When a drone's hatch is pressed shut, a spring bolt in its edge must ride back over this piece and snap in under it. The bolt's nose is 8 mm wide and 3.5 high, its upper face lies 3.9 mm below the outer face of the hatch's latch, and it stands 3.7 mm out of that latch. The keeper's top is to lie level with the latch's outer face, which is nearly flush with the skin on the two upper hatches and 1.4 to 1.9 mm inside it on the belly's. The keeper's face is to stand 1 mm from that latch. A 35° ramp under the nose, 2.1 mm long and 3 high, meets the keeper first, and the spring pushes with up to 6.8 N. Once shut, the hatch pulls outward with about 8 N. The foam round the opening offers 30 mm across, 10 mm in depth behind the face and 12 mm below the skin. Outdoor use, -10 to 40 °C; 1,500 a year.

Foam alone would wear and crush under the bolt, so the keeper is a hard block that spreads the pull into the foam. I mould it in ASA, which stands the sun. It is 24 mm wide, 9.5 high and 7 deep, much wider than the bolt, to give the glue area.

The socket is 12 mm wide, so the hatch may sit 2 mm to either side, and 5.5 mm deep for a bolt that enters 2.7. Its roof lies 3.7 mm below the keeper's top, 0.2 above the bolt, so the shut hatch hardly rattles. The roof's front edge is cut to the bolt's own 35°. The ramp starts 2.3 mm back at the keeper's top, so the bolt's toe lands on it with 1.7 mm to spare. With friction of 0.2 on the ramp alone, closing would take 6.8 x tan 46° = 7 N. The press also rubs the bolt against its case, which makes it 7 / (1 - 0.2 x tan 46°) = 9 N, still a light press.

Two pockets beside the socket keep the walls round them between 1.5 and 2 mm, so the thick ends do not sink.

CAD program (build123d, mm):

```python
"""Latch keeper. The bolt enters along z; y points out of the skin."""

import math
from build123d import *

DRAFT = 1  # degrees, on moulded walls
LATCH = (28, 14, 7.5)
BOLT_NOSE = (8, 3.5)
KEEPER_RAMP = (2.3, 3.3)
MOUTH_TOP = BOLT_NOSE[1] + 0.3 - LATCH[2]
KEEPER_LENGTH = 7
KEEPER_HEIGHT = 9.5
KEEPER_MOUTH = 12


def box(x0, x1, y0, y1):
    return [(x0, y0), (x1, y0), (x1, y1), (x0, y1)]


def centred(length, width, x=0, y=0):
    return box(x - length / 2, x + length / 2, y - width / 2, y + width / 2)


def inset(points, d):
    """The polygon with each side moved inward by d."""
    pairs = list(zip(points, points[1:] + points[:1]))
    hand = math.copysign(1, sum(a[0] * b[1] - b[0] * a[1] for a, b in pairs))
    inward = [Vector(a[1] - b[1], b[0] - a[0]).normalized() * hand for a, b in pairs]
    moves = [(m + n) * (d / (1 + m.dot(n))) for m, n in zip(inward[-1:] + inward, inward)]
    return [(u + move.X, v + move.Y) for (u, v), move in zip(points, moves)]


def rim(points, r=0, curve=0):
    """A closed wire with corners of radius r, or with a spline through its first points."""
    if curve:
        rest = points[curve - 1:] + points[:1]
        return Wire([Edge.make_spline([Vector(p) for p in points[:curve]]), *(Edge.make_line(a, b) for a, b in zip(rest, rest[1:]))])
    wire = Wire.make_polygon(points)
    return Face(wire).fillet_2d(r, wire.vertices()).outer_wire() if r else wire


def drafted(points, heights, widest, draft=DRAFT, r=0, plane=Plane.XY):
    """A prism through the given heights whose walls lean in from the height `widest`; a negative draft leans them out."""
    slope = math.tan(math.radians(draft))
    return Solid.make_loft([plane.offset(h) * rim(inset(points, slope * abs(h - widest)), r) for h in heights], ruled=True)


def keeper_socket():
    return drafted(box(-KEEPER_MOUTH / 2, KEEPER_MOUTH / 2, -KEEPER_HEIGHT - 1, MOUTH_TOP), (-1, KEEPER_LENGTH - 1.5), 0, r=0.5)


def keeper_ramp():
    """As wide as the socket, 2 a side more than the bolt."""
    run, rise = KEEPER_RAMP
    ramp = [(-rise, 0), (-rise, -1), (1, -1), (1, run + run / rise)]
    return drafted(ramp, (-KEEPER_MOUTH, KEEPER_MOUTH), 0, 0, plane=Plane.YZ) & drafted(centred(KEEPER_MOUTH, 12), (-1, 4), 0)


with BuildPart() as keeper:
    add(drafted(box(-12, 12, -KEEPER_HEIGHT, 0), (0, KEEPER_LENGTH), 0, 0.6, 0.8))
    add([keeper_socket(), keeper_ramp()], mode=Mode.SUBTRACT)
    for plan in (box(side * 7.8, side * 10.4, 1.7 - KEEPER_HEIGHT, -1.8) for side in (1, -1)):  # cored
        add(drafted(plan, (-1, KEEPER_LENGTH - 1.5), 0, r=0.5), mode=Mode.SUBTRACT)

result = keeper.part
```
